This hub joins a drive wheel's tyre to its gear motor on an indoor robot. Take the motor's output face as datum. The output is a 43.96 mm disc with six M6 threads, 14 deep, on a 30 mm circle. The polyurethane tyre is bonded on; it is 150 mm outside, 126.1 in the bore and 40 wide, and its middle lies 18 mm outside the datum. The gearbox nose, 50 mm across, stands still 6 mm behind the datum. Round it, on a 66.5 mm circle, the heads of the motor's four M5 screws stand still 4 mm behind the datum. The wheel carries about 340 N when driving, up to 940 N when parked, and passes up to 60 N m. The hub's M6 screws must be reached from outside with the wheel in place. We need 120 a year.

The tyre wants a 126 mm seat, 40 wide, and the motor wants a flat web near one end of it, so the hub is an open cup. It is all round, so I turn it from 6061 and drill the holes in a jig. A recess 44 mm wide and 2 deep centres it on the output. The rim then reaches 2 mm behind the output face and stays 4 clear of the gearbox nose and 2 clear of the M5 screw heads.

The web is 8 mm thick at the screws, so an M6 × 20 gets 12 mm of thread. At 60 N m each of the six screws must hold 60 / 0.015 / 6 = 667 N by friction, well within a tightened M6. The rim is 8 mm thick at the web and 6 at the mouth, and the open side lets a driver in. A 16 mm hole goes through the middle.

CAD program (FreeCAD, mm):

```python
"""Wheel hub. z = 0 is its back face, 2 mm behind the motor's output face; +Z leads outward."""

from math import cos, radians, sin

import FreeCAD as App
import Part
from FreeCAD import Vector

CLEAR = {2: 2.4, 2.5: 2.9, 3: 3.4, 4: 4.5, 5: 5.5, 6: 6.6, 8: 9, 10: 11}  # ISO 273 clearance holes
LEAD = 0.5  # lead-in chamfer


def polar(r, angle):
    return r * cos(radians(angle)), r * sin(radians(angle))


def circle_of(pcd, count, z=0, start=0):
    """Places on a bolt circle, looking up."""
    return [Vector(*polar(pcd / 2, start + 360 * k / count), z) for k in range(count)]


def turned(outline):
    """Revolves an outline of (radius, z) about Z."""
    points = [Vector(r, 0, z) for r, z in outline]
    section = Part.Face(Part.makePolygon(points + points[:1]))
    return section.revolve(Vector(0, 0, 0), Vector(0, 0, 1), 360)


def holes(places, d, depth):
    """Plain or tapped holes, down from each place."""
    return [Part.makeCylinder(d / 2, depth, p - Vector(0, 0, depth)) for p in places]


WHEEL_W = 40
RIM_D = 126
WHEEL_PCD = 30
WHEEL_WEB = 8
OUTPUT_D = 44

r, web = RIM_D / 2, 2 + WHEEL_WEB
hub = turned([(8, 2), (OUTPUT_D / 2, 2), (OUTPUT_D / 2, LEAD), (OUTPUT_D / 2 + LEAD, 0), (r - 1, 0), (r, 1), (r, WHEEL_W - 1), (r - 1, WHEEL_W), (r - 6, WHEEL_W), (r - 8, web), (8, web)])
hub = hub.cut(holes(circle_of(WHEEL_PCD, 6, web), CLEAR[6], web))

result = hub
Part.show(result)
```
